Please design the minute hand of a large wall clock, 20,000 a year. The numerals lie between 160 and 253 mm from the pivot, and the hand must point well into them.

It sits on a shaft with a 3.9 mm shoulder, our datum. Above this is a 3.7 mm seat with flats 2.8 mm apart. The flats are only 0.4 mm long, and then an M2.5 stud begins. A round nut, 6.5 mm across, clamps the hand down.

The hour hand turns underneath. It reaches 174 mm, and its highest point is 4.8 mm below the shoulder. Keep at least 1.5 mm between the two. The quartz movement has little torque to spare, so the hand must be light. There is no glass, and people will touch it.

Low torque calls for thin, light sheet, but a flat strip more than 200 mm long would be floppy. I use 0.5 mm aluminium, blanked, pressed and painted black. It is just thicker than the 0.4 mm flats, so the nut clamps the hand and does not bottom on the seat.

A crease along the length slopes both flanks by 12 degrees. Where the blade is 10.6 mm wide this makes it about six times as stiff as flat sheet. The slope also brings the edges down: at the widest place, 12 mm from the centre line, they hang 2.55 mm below the shoulder. That leaves 2.25 mm over the hour hand.

The hand reaches 225 mm. A 79 mm tail offsets a little of its weight, and an opening in the wide part lightens the far end. The hub stays flat, 25 mm across, under the nut. Its hole follows the flats with 0.1 mm of play.

The part in CadQuery (millimetres):

```python
"""Minute hand."""

from math import cos, radians, sin, tan
import cadquery as cq

HAND_T = 0.5
CREASE, HUB_FALL, FORM_W, FORM_L, EYE_CORNER = 12, 20, 40, 240, 0.4  # slope of the flanks, and from the flat hub down to them
MINUTE_HAND = dict(hub=12.5, eye=(166, 22, 11.5), runs=[
    [(-78, 0.8), (-66, 2.5), (-53, 5)],
    [(-53, 5), (-32, 3.6), (-10, 7.2), (0, 8), (10, 7.5), (42, 5.3), (78, 6.5), (132, 3.8), (150, 6), (166, 12)],
    [(166, 12), (185, 5), (205, 1.8), (224, 1.2)]])
MINUTE_SEAT_D = 3.7
MINUTE_FLATS = 2.8
KEY_FIT = 0.1


def double_d(d, flats):
    section = cq.Workplane("XY").circle(d / 2).extrude(-HAND_T)
    return section.intersect(cq.Workplane("XY").rect(2 * d, flats).extrude(-HAND_T))


def hand_outline(hub, runs):
    (start, tail), (end, tip) = runs[0][0], runs[-1][-1]
    c, s = cos(radians(45)), sin(radians(45))
    outline = (
        cq.Workplane("XY")
        .moveTo(start - tail, 0)
        .threePointArc((start - tail * c, tail * s), (start, tail))
    )
    for run in runs:
        outline = outline.spline(run[1:], includeCurrent=True)
    outline = (
        outline.threePointArc((end + tip * c, tip * s), (end + tip, 0))
        .mirrorX()
        .extrude(FORM_W / 4, both=True)
    )
    return outline.union(cq.Workplane("XY").circle(hub).extrude(FORM_W / 4, both=True))


def hand_eye(at, length, width):
    return [(at - length / 2, 0), (at, -width / 2), (at + length / 2, 0), (at, width / 2)]


def crease_form(hub, top):
    """All that lies under a hand's face: a ridge along x, and a flat hub at z = top."""
    fall = top - FORM_W * tan(radians(CREASE))
    height = (FORM_W - HAND_T) * tan(radians(HUB_FALL))
    cone = cq.Solid.makeCone(hub + FORM_W, hub + HAND_T, height, pnt=cq.Vector(0, 0, top - height))
    return (
        cq.Workplane("YZ")
        .polyline([(-FORM_W, fall), (0, top), (FORM_W, fall), (FORM_W, -FORM_W), (-FORM_W, -FORM_W)])
        .close()
        .extrude(FORM_L, both=True)
        .union(cq.Workplane(obj=cone))
    )


def hand(hub, eye, runs):
    """Creased sheet, face of the hub on z = 0."""
    opening = (
        cq.Workplane("XY")
        .polyline(hand_eye(*eye))
        .close()
        .extrude(FORM_W / 4, both=True)
        .edges("|Z")
        .fillet(EYE_CORNER)
    )
    return (
        hand_outline(hub, runs)
        .cut(opening)
        .intersect(crease_form(hub, 0))
        .cut(crease_form(hub, -HAND_T))
    )


result = hand(**MINUTE_HAND).cut(double_d(MINUTE_SEAT_D + KEY_FIT, MINUTE_FLATS + KEY_FIT))
```
